A cart's main switch, in a case 78 mm wide and 104 mm high, has to be held on a slotted post only 40 mm wide. The case has two M4 threads in its back, 58 mm apart at mid-height, and its upper cable gland ends 76 mm above the middle. The post takes M5 screws in two slots 20 mm apart, at any height. The switch is fitted on the bench and must then go onto the post as one unit; people turn and knock it by hand, outdoors. Ten are needed each year.

The case is wider than the post and its threads lie outside it, so a flat adapter is enough. I cut it by laser from 3 mm stainless 304, stiff enough for a hand's knock and with no coating to chip, and tumble the edges.

In the middle it is 74 mm wide. The two 4.5 mm holes are 58 mm apart, and the M4 screws come from behind. Their heads clear the post's sides by 5 mm, so the plate lies flat on the post.

Four 5.5 mm holes for the post are 105 mm above and below the middle, beyond case and gland, where a key reaches them with the switch in place. Toward those ends the plate tapers to the post's 40 mm, which leaves no corners to catch a sleeve.

The part in build123d (millimetres):

```python
"""Isolator plate."""

from build123d import *

PROFILE = 40
HALF = PROFILE / 2
SLOT = 10                          # the post's two slots, from its middle
CLEAR = {3: 3.4, 4: 4.5, 5: 5.5, 6: 6.6, 8: 8.4, 10: 11, 12: 12.5}
ISOLATOR = (78, 104, 80)
MOUNT_T, MOUNT_SCREW_X = 3, 29
ISOLATOR_SPAN = 105
Z = Vector(0, 0, 1)
LOW = (Align.CENTER, Align.CENTER, Align.MIN)
CUT = Mode.SUBTRACT


def corners(x, y):
    return [(-x, -y), (x, -y), (x, y), (-x, y)]


def at_height(points, z):
    return [(x, y, z) for x, y in points]


def outline(points, plane=Plane.XY, radius=0):
    """A closed outline on a plane, its corners rounded if a radius is given."""
    turn = sum(a[0] * b[1] - a[1] * b[0] for a, b in zip(points, [*points[1:], points[0]]))
    with BuildSketch(plane) as sketch:
        Polygon(*(points if turn > 0 else points[::-1]), align=None)
        if radius:
            fillet(sketch.vertices(), radius)
    return sketch.sketch


def holes(points, d, depth, way=-Z):
    """Round holes that start at the points."""
    with Locations(*[Plane(tuple(p), z_dir=way) for p in points]):
        Cylinder(d / 2, depth, align=LOW, mode=CUT)


span = ISOLATOR_SPAN
body = ISOLATOR[1] / 2

with BuildPart() as plate:
    half = [(HALF, -span - 8), (37, -body), (37, body), (HALF, span + 8)]
    extrude(outline(half + [(-x, -y) for x, y in half], radius=3), MOUNT_T)
    holes(at_height(corners(SLOT, span), MOUNT_T), CLEAR[5], MOUNT_T)
    holes([(x, 0, MOUNT_T) for x in (-MOUNT_SCREW_X, MOUNT_SCREW_X)], CLEAR[4], MOUNT_T)

result = plate.part
```
